A robot's thumb swings on two joints close together, with axes square to each other and 15 mm apart. We need the small piece that links them, two a year.

Each joint has a 4 mm shaft with a 0.5 mm flat, which must turn with your part. At each joint you have the space from −4.2 to +1.8 mm of the joint's middle; a sensor fills one side and a gear the other. The motor's pinion comes within 4.3 mm of each shaft's axis, and your part must swing past it. The ears that hold each shaft end 7 mm from its axis, and belong to different neighbours that move against each other.

Drive torque peaks at 0.25 N m. The harder case is a knock of 20 N on the thumb's tip, 160 mm from the middle of your part.

With ears reaching 7 mm from both axes, only 1 mm is free between them, so nothing wider than the joints' own gaps fits. The part is therefore just two lugs, end to end and turned a quarter, each 5.8 mm thick and 7.6 wide.

They meet half-way in a section of 5.6 × 5.6 mm. The knock bends it with 20 × 160 = 3.2 N m, or 109 MPa if it comes square to a side and 155 MPa if it comes across the corners. The sharp step there may treble that to some 465 MPa, beyond the 275 of 6061, so I use 7075, which yields at about 500 and leaves little to spare.

Each lug has a D bore of 4.03 mm, to be bonded to its shaft. The flat runs out into two round reliefs that a small cutter can make. Milling takes four set-ups, and the bores are plugged for anodising so they keep their size.

CAD program (build123d, mm):

```python
"""Thumb swivel."""

import math
from functools import cache
from types import SimpleNamespace as Sizes
from build123d import *

def both(size):
    return -size, size


HUB_GAP = 0.03
SHAFT_FLAT = 0.5  # depth of the flats that carry torque
FINGER_GEAR = Sizes(module=0.4, teeth=(15, 30), face=1.8, pinion_hub=(5, 7.5), wheel_hub=7, shaft=4, float=0.1, rating=(0.12, 0.25, 150))
PHALANX = Sizes(length=44, idle=19, wide=16, thick=14, edge=1.5, gap=12.4, wall=7.8, floor=5.2, tail=35, free=7.5, lug=(-4, 1.8), lug_r=3.8, tongue=5, relief=(1.6, 60), key=2.1, way=2.4)
THUMB = Sizes(root=(-21.5, 8, -24), roll=17, swivel=15, ball=(12, 45), screws=(14, 21), seat=(-8, 32.5),
              limits=((6, 94), (-10, 80), (0, 90), (-35, 70), (0, 90)))
CUT = Mode.SUBTRACT
WAYS = {"+x": (1, 0, 0), "-x": (-1, 0, 0), "+y": (0, 1, 0), "-y": (0, -1, 0), "+z": (0, 0, 1), "-z": (0, 0, -1)}


def polar(radius, angle):
    return radius * math.cos(math.radians(angle)), radius * math.sin(math.radians(angle))


def laid(sketch, axis, level):
    return {"x": Plane.YZ.offset(level), "y": Plane.XZ.offset(-level), "z": Plane.XY.offset(level)}[axis] * sketch


def slab(sketch, axis, span, mode=Mode.ADD):
    extrude(laid(sketch, axis, min(span)), max(span) - min(span), dir=WAYS["+" + axis], mode=mode)


def outline(*corners, r=0):
    with BuildSketch() as sketch:
        with BuildLine():
            Polyline(*corners, close=True)
        make_face()
        if r:
            fillet(sketch.vertices(), r)
    return sketch.sketch


def oblong(u, v, r=0):
    return outline((u[0], v[0]), (u[1], v[0]), (u[1], v[1]), (u[0], v[1]), r=r)


def round_face(d):
    with BuildSketch() as sketch:
        Circle(d / 2)
    return sketch.sketch


def hull(*lobes):
    """A sketch like a belt round circles (u, v, radius), listed anticlockwise."""
    pairs = list(zip(lobes, lobes[1:] + lobes[:1]))
    normals = [math.degrees(math.atan2(b[1] - a[1], b[0] - a[0]) - math.acos((a[2] - b[2]) / math.dist(a[:2], b[:2]))) for a, b in pairs]
    on = lambda lobe, angle: Vector(lobe[:2]) + Vector(polar(lobe[2], angle))
    with BuildSketch() as sketch:
        with BuildLine():
            for (a, b), here, after in zip(pairs, normals, normals[1:] + normals[:1]):
                Line(on(a, here), on(b, here))
                if b[2]:
                    ThreePointArc(on(b, here), on(b, here + (after - here) % 360 / 2), on(b, after))
        make_face()
    return sketch.sketch


CROSSED = Rot(0, 0, -90)
SWIVEL_END = Pos(0, 0, -THUMB.swivel) * CROSSED * Rot(0, 180, 0)


@cache
def finger_lug():
    """The lug that a link is driven by, beside the wheel. The flat of its D bore runs out into two reliefs, so that a cutter can make it."""
    p, d = PHALANX, FINGER_GEAR.shaft + HUB_GAP
    flat, reach = FINGER_GEAR.shaft / 2 - SHAFT_FLAT + HUB_GAP, math.sqrt(SHAFT_FLAT * (d - SHAFT_FLAT))
    with BuildPart() as lug:
        slab(hull((0, 0, p.lug_r), (-p.lug_r, -p.free, 0), (p.lug_r, -p.free, 0)), "y", p.lug)
        slab(round_face(d) - oblong((flat, d), both(d)), "y", p.lug, CUT)
        slab(hull(*[(flat - p.key / 2, z, p.key / 2) for z in both(reach)]), "y", p.lug, CUT)
    return lug.part


with BuildPart() as swivel:
    add([finger_lug(), SWIVEL_END * finger_lug()])

result = swivel.part
```
